- Rear cover of a laser cutter: roof and back wall over two glass laser tubes, and the way in for the cloth.
- Datum: floor, and the machine's rear face; distances run forward from it.
- Side walls: welded at both ends, outer faces 2300 mm apart, 2 mm thick.
- Front: meets two decks, 1095 mm high, at 620 mm.
- Back wall reaches down to 515 mm.
- Tubes: 80 mm across, 1450 mm long, 934 mm high, at 195 and 330 mm; the rear one's middle is 205 mm left of the machine's middle, the front one's 205 mm right. They are lifted out upward.
- Lid over them: 1830 x 315 mm, hinged at its front edge, 420 mm forward, on three hinges with M4 screws.
- Cloth on a 1820 mm mesh enters at 716 to 736 mm. An apron under it is held by five M4 screws at 693 mm.
- People lean on it. Height at most 1250 mm.
- 150 a year.

One sheet can be roof, back and front edge together, which saves long visible welds. I use 2 mm DC01, 2296 mm wide so that it fits between the side walls, and bend it four times at a 3 mm inner radius. At 150 a year a laser and a press brake need no special tooling.

From the bottom the section rises to 1075 mm, slopes to the roof at 1150 mm, runs forward, and slopes down to the decks. A last 45 mm lip turns down and stiffens the front edge that people lean on.

The roof opening is 1800 x 270 mm. It spans both tubes from front to back and is longer than a tube, while the lid laps it by at least 15 mm all round. Each tube lies off the middle, so its outer end reaches 205 + 725 - 900 = 30 mm under the roof. It can't go straight up: it is raised 60 mm, slid to the middle and then lifted out. The cloth's window is 1880 x 31 mm; the apron fills its lower part.

Two millimetres hold barely three turns of M4, so hinge and apron screws get clinch nuts. Coating follows welding.

The part in build123d (millimetres):

```python
"""Tube housing. z = 0 is the floor, x = 0 the machine's middle; y runs to the rear, and the machine's rear face lies at y = DEPTH."""

from build123d import *

WIDTH = 2300
DEPTH = 2220
SIDE = WIDTH / 2
SHEET = 2
HOOD_R = 3
CLINCH = {4: (5.4, 7.9, 2), 6: (8.7, 11, 4)}  # nuts for sheet: hole, body, height
CAB_TOP = 515
DECK_Z = 1095
LIP = 45
HOUSING_Y, HOUSING_Z, HOUSING_SLOPE, HOUSING_CHAMFER = 1600, 1150, 40, (90, 75)
HOUSING_LINE = [(HOUSING_Y, DECK_Z), (HOUSING_Y + HOUSING_SLOPE, HOUSING_Z), (DEPTH - HOUSING_CHAMFER[0], HOUSING_Z), (DEPTH, HOUSING_Z - HOUSING_CHAMFER[1])]
TUBE_BAY_Y = 1800
FEED_WINDOW = (940, 705, 736)
APRON_LAP = 24
APRON_SCREWS = (-880, -440, 0, 440, 880)
LID_L = 1830
LID_W = 315
LID_LAP = 15
HINGES = (-800, 0, 800)
HINGE_OFF = 5
HINGE_SCREWS = (-15, 15)
HINGE_REACH = 20  # from the pin to the screws
UP = (0, 0, 1)
DOWN = (0, 0, -1)
RIGHT = (1, 0, 0)
REAR = (0, 1, 0)
FRONT = (0, -1, 0)
BASE = (Align.CENTER, Align.CENTER, Align.MIN)
CUT = Mode.SUBTRACT


def at(point, z=UP, x=None):
    """A place: its origin, and where its z and x axes point."""
    z = Vector(z)
    return Plane(origin=point, z_dir=z, x_dir=x or (REAR if abs(z.X) > 0.9 else RIGHT)).location


def bosses(d, points, along, length, mode=Mode.ADD):
    with Locations(*[at(p, along) for p in points]):
        Cylinder(d / 2, length, align=BASE, mode=mode)


def holes(d, points, along, depth):
    bosses(d, points, along, depth, CUT)


def shifted(points, by, closed=False):
    """A polyline moved to its left."""
    points = [Vector(p) for p in points]
    lefts = [Vector(UP).cross(b - a).normalized() for a, b in zip(points, points[1:] + points[:closed])]
    pairs = zip(lefts[-1:] + lefts[:-1], lefts) if closed else zip(lefts[:1] + lefts, lefts + lefts[-1:])
    return [tuple(p + (m + n) * (by / (1 + m.dot(n))))[:2] for p, (m, n) in zip(points, pairs)]


def folded(points, t, plane, length, r=None):
    """A strip bent along the points, with its metal on their left, drawn out from the plane."""
    far, r = shifted(points, t), r or t
    with BuildSketch(plane) as section:
        Polygon(*points, *far[::-1], align=None)
        for a, b, c, d in zip(points, points[1:], points[2:], far[1:]):
            left = (Vector(b) - Vector(a)).cross(Vector(c) - Vector(b)).Z > 0
            fillet(section.vertices().sort_by_distance((*b, 0))[0], r + t if left else r)
            fillet(section.vertices().sort_by_distance((*d, 0))[0], r if left else r + t)
    extrude(section.sketch, amount=length, dir=plane.z_dir)


def hinge_screws(side):
    return [(x + dx, TUBE_BAY_Y - HINGE_OFF + side * HINGE_REACH) for x in HINGES for dx in HINGE_SCREWS]


APRON_SCREW_Z = FEED_WINDOW[1] - APRON_LAP / 2

half, bottom, top = FEED_WINDOW
with BuildPart() as housing:
    folded([(DEPTH, CAB_TOP), *HOUSING_LINE[::-1], (HOUSING_Y, DECK_Z - LIP)], SHEET, Plane.YZ.offset(SHEET - SIDE), WIDTH - 2 * SHEET, HOOD_R)
    with BuildSketch(Plane.XY.offset(HOUSING_Z)):
        with Locations((0, TUBE_BAY_Y + (LID_W - LID_LAP) / 2)):
            RectangleRounded(LID_L - 2 * LID_LAP, LID_W - 3 * LID_LAP, 10)
    extrude(amount=-SHEET, mode=CUT)
    with BuildSketch(Plane.XZ.offset(-DEPTH)):  # the cloth comes in here
        with Locations((0, (bottom + top) / 2)):
            RectangleRounded(2 * half, top - bottom, 10)
    extrude(amount=SHEET, mode=CUT)
    holes(CLINCH[4][0], [(x, y, HOUSING_Z) for x, y in hinge_screws(-1)], DOWN, SHEET)
    holes(CLINCH[4][0], [(x, DEPTH, APRON_SCREW_Z) for x in APRON_SCREWS], FRONT, SHEET)

result = housing.part
```
